A pool cleaner's pump blows straight up through the top cover. This part guides the water round the impeller and keeps fingers away from it.

Heights are from the pool floor, radii from the pump axis.
- The cover's underside is at 254, round a throat 69 across. Two 4.2 screws enter it from below at radius 48, opposite each other.
- The impeller is 67 across, from 212 to 234, and turns at 2,800 rpm. Leave at least 1 all round.
- The motor box's roof is at 188. Four ribs on it, 90° apart, centre the part at radius 37.4 up to height 212.
- Water comes in from all sides above that roof, about 20 m³/h.
- From above, a 6 mm rod must not pass. From the side, with the filters out, a 12 mm finger must not.
- Chlorinated water, and sun through the outlet. 20,000 a year.

Guard, duct and fixing can be one ASA moulding, since everything here draws along the pump axis.

The tube is 69 inside at the top and opens downward by its draft. That leaves the impeller 1.2 at its top and 1.4 at its foot. The outside tapers to just under radius 37.3 where the box's ribs hold it, so the duct is centred on the pump and not only on its two screws.

Across the top lies a grille 6 deep: a hub of 19, three rings and twelve ribs. The rings are spaced to leave 5.2, or up to 5.4 at their lower edge, so the 6 mm rod stops. The hub is hollow underneath to keep its wall thin.

The tube ends at 208, and water enters below it. Eighteen bars run on down to 190, each 4 wide, with about 8.5 between them. They hang free for 18, so their width has to stop a 12 mm finger that pushes. Bars 2.6 wide would leave about 10, and about 6 N sideways would bend each the missing 1; a round fingertip wedges them that far apart with a push of about 6 N. At 4 wide they are nearly four times as stiff sideways. A push of 10 N then presses each of two bars aside with about 6 N and bends it by 0.3, so the gap opens only to about 9 and the finger stops. The mouth flares over its last 4 mm to lead the water in.

The model, in build123d:

```python
"""Outlet duct."""

import math
from functools import cache
from build123d import *

WALL, THICK = 2.5, 3  # covers; load-bearing mouldings
DRAFT = 0.6
SCREW_CLEAR = 4.5
THROAT_D = 69
THROAT_Z = 254
DUCT_SCREW_R = 48
DUCT_TURN = 45
DUCT_FOOT = 208
DUCT_D = THROAT_D + 6.4
GRILLE_RIBS, GRILLE_RINGS, GRILLE_HUB, GRILLE_H, RING_T, GUARD_BARS = 12, 3, 19, 6, 1.4, 18  # gaps of 5.2 stop a small child's finger
TURRET_TOP = 188
Z = (0, 0, 1)


def slope(degrees=DRAFT):
    return math.tan(math.radians(degrees))


def turned(profile, at=(0, 0, 0), along=Z):
    """A round body from its (radius, height) corners."""
    face = Face(Wire.make_polygon([(r, 0, h) for r, h in profile]))
    return Plane(at, z_dir=along) * Solid.revolve(face, 360, Axis.Z)


def rod(d, start, end, at=(0, 0, 0), along=Z, draft=0):
    """A pin, boss or hole that is d across at start and narrows by the draft toward end."""
    return turned([(0, start), (d / 2, start), (d / 2 - abs(end - start) * slope(draft), end), (0, end)], at, along)


def raised(face, start, end, draft=DRAFT, plane=Plane.XY):
    """A flat outline drawn from start to end along the plane's normal, narrowing by the draft."""
    face, way = face if face.normal_at().Z > 0 else -face, (0, 0, abs(end - start))
    body = Solid.extrude_taper(face, way, draft) if draft else Solid.extrude(face, way)
    return plane * (Pos(0, 0, start) * (body if end > start else body.mirror(Plane.XY)))


def outline(points, r=0):
    face = Face(Wire.make_polygon([(*p, 0) for p in points]))
    return face.fillet_2d(r, face.vertices()) if r else face


def pad(x0, x1, y0, y1, start, end, r=0, draft=DRAFT, plane=Plane.XY):
    """A block with round corners that has these sizes at start and narrows toward end."""
    return raised(outline([(x0, y0), (x1, y0), (x1, y1), (x0, y1)], r), start, end, draft, plane)


def around(shape, count, start=0):
    return [shape.rotate(Axis.Z, start + 360 * k / count) for k in range(count)]


DUCT_EARS = [Rot(0, 0, DUCT_TURN + turn) for turn in (0, 180)]


@cache
def make_outlet_duct():
    r, length, foot = THROAT_D / 2, THROAT_Z - DUCT_FOOT, THROAT_Z - GRILLE_H
    pitch = (r - GRILLE_HUB / 2 + RING_T) / (GRILLE_RINGS + 1)
    with BuildPart() as duct:
        add([rod(DUCT_D, THROAT_Z, DUCT_FOOT, draft=DRAFT), DUCT_EARS[0] * pad(-DUCT_SCREW_R - 7, DUCT_SCREW_R + 7, -7, 7, THROAT_Z, THROAT_Z - THICK, 6)])
        add(turned([(0, THROAT_Z), (r, THROAT_Z), (r + (length - 4) * slope(), DUCT_FOOT + 4), (r + 1.7, DUCT_FOOT), (0, DUCT_FOOT)]), mode=Mode.SUBTRACT)
        add(around(pad(r + 0.5, r + 2.7, -2, 2, DUCT_FOOT + 4, TURRET_TOP + 2), GUARD_BARS, 15))  # they keep fingers off the impeller, and are wide enough not to give way to a push
        add(around(pad(6, r + 1, -0.9, 0.9, THROAT_Z, foot, draft=1), GRILLE_RIBS))
        for k in range(1, GRILLE_RINGS + 1):
            out = GRILLE_HUB / 2 + k * pitch
            add(turned([(out - RING_T, THROAT_Z), (out, THROAT_Z), (out - 0.06, foot), (out - RING_T + 0.06, foot)]))
        add(rod(GRILLE_HUB, THROAT_Z, foot, draft=1))
        add([rod(GRILLE_HUB - 4, foot, THROAT_Z - WALL, draft=1), *(at * rod(SCREW_CLEAR + 1, THROAT_Z - 5, THROAT_Z, (DUCT_SCREW_R, 0, 0)) for at in DUCT_EARS)], mode=Mode.SUBTRACT)
    return duct.part


result = make_outlet_duct()
```
